This part carries the front roller of a 350 g indoor robot and swivels freely under it. Datum: the floor point under the swivel axis, z up, y toward the trailing side.

- Roller: 14 mm across, 10 wide, axis at y 5.5, z 7. It turns on a grooved steel pin, 2 x 16 mm.
- Swivel post: steel, 3 mm, knurled at its lower end, which reaches down to z 13.6. Its shoulder rests at z 18.
- Well in the belly: round, 29.2 mm across at its roof at z 19.3, slightly wider below.

Set down nose first, the robot puts its whole 3.5 N on the roller. Floors carry pet hair and fluff, and the well should not be an open trap for them. It must clear 2 mm floor strips. 30,000 a year.

Two steel pins are pressed into this part and a roller rubs between its sides, so it is moulded in acetal, which is tough and slippery.

To keep hair out it is a round dish rather than a bare fork. At 28 mm across it leaves about 0.7 mm to the well all round, and as a circle it keeps that gap at every angle. Its underside is at z 8, with a rounded edge.

The roller runs in a pocket of 7.5 mm radius, 0.5 mm clear of the tread, under a hood with a 1.4 mm wall. Two ears reach down to the axle. They are 2.7 mm thick, with 1.4 mm round the pin's hole, and end 4.6 mm above the floor, well over a 2 mm strip.

The post enters a hub 6.4 mm across at its top. The bore is 2.94 mm for a press fit, and the axle's holes are 1.94 mm.

The model, in CadQuery:

```python
"""Caster fork."""

import math
import cadquery as cq

DRAFT = 0.7
TRAIL = 5.5
ROLLER_R = 7.0
ROLLER_W = 10.0
FORK_R, FORK_Z, FORK_T, FORK_ROUND, FORK_TOP = 14.0, 8.0, 1.4, 3.0, 18.0
AXLE_D, AXLE_L = 2.0, 16.0
POST_D = 3.0


def turned(*points):
    """A body of revolution about z, through (radius, z) corners."""
    return cq.Workplane("XZ").polyline(points).close().revolve(360, (0, 0, 0), (0, 1, 0))


def peg(d, root, tip, draft=DRAFT):
    """A round boss or core pin along z: d across at its tip, and wider toward its root."""
    wide = d / 2 + abs(tip - root) * math.tan(math.radians(draft))
    return turned((0, root), (wide, root), (d / 2, tip), (0, tip))


def pad(at, w, l, root, tip, draft=DRAFT):
    """A rib or pocket along z: w by l at its tip, and wider toward its root."""
    more = abs(tip - root) * math.tan(math.radians(draft))
    return (
        cq.Workplane("XY", origin=(*at, root))
        .rect(w + 2 * more, l + 2 * more)
        .workplane(offset=tip - root)
        .rect(w, l)
        .loft(ruled=True)
    )


def ball(r):
    """A sphere about the roller's centre, with its poles on the axle."""
    return cq.Workplane("XY").sphere(r).rotate((0, 0, 0), (0, 1, 0), 90).translate((0, TRAIL, ROLLER_R))


fork = turned(
    (0, FORK_Z),
    (FORK_R, FORK_Z),
    (FORK_R - 0.1, FORK_Z + 7),
    (FORK_R - 1.2, FORK_Z + 7),
    (FORK_R - 1.3, FORK_Z + FORK_T),
    (0, FORK_Z + FORK_T),
)
fork = fork.edges("%CIRCLE").edges(">>Z[1]").fillet(FORK_ROUND - 1.3)
fork = fork.edges("%CIRCLE").edges("<Z").fillet(FORK_ROUND)

# hood over the roller
hood = (
    ball(ROLLER_R + 0.5 + FORK_T)
    .intersect(pad((0, TRAIL), ROLLER_W + 0.4 + 2 * FORK_T, 30, FORK_Z + 0.5, FORK_TOP))
    .intersect(
        turned(
            (0, FORK_Z),
            (FORK_R - FORK_ROUND, FORK_Z + 0.5),
            (FORK_R - 0.5, FORK_Z + FORK_ROUND),
            (FORK_R - 0.5, FORK_TOP),
            (0, FORK_TOP),
        )
    )
)

ear = (
    cq.Workplane("YZ", origin=(ROLLER_W / 2 + 0.3, TRAIL, ROLLER_R))
    .moveTo(-2.4, 0)
    .threePointArc((0, -2.4), (2.4, 0))
    .lineTo(2.6, 2)
    .lineTo(-2.6, 2)
    .close()
    .extrude((AXLE_L - ROLLER_W) / 2 - 0.3)
)

roller_space = ball(ROLLER_R + 0.5).intersect(
    pad((0, TRAIL), ROLLER_W + 0.3, 30, ROLLER_R - 3, FORK_TOP)
)
post_hole = (
    cq.Workplane("XY", origin=(0, 0, ROLLER_R))
    .circle(POST_D / 2 - 0.03)
    .extrude(FORK_TOP - ROLLER_R)
)
axle_hole = (
    cq.Workplane("YZ", origin=(0, TRAIL, ROLLER_R))
    .circle(AXLE_D / 2 - 0.03)
    .extrude(AXLE_L / 2, both=True)
)

result = (
    fork.union(hood)
    .union(ear)
    .union(ear.mirror("YZ"))
    .union(peg(POST_D + 3.4, FORK_Z + 1, FORK_TOP))
    .cut(roller_space)
    .cut(post_hole)
    .cut(axle_hole)
)
```
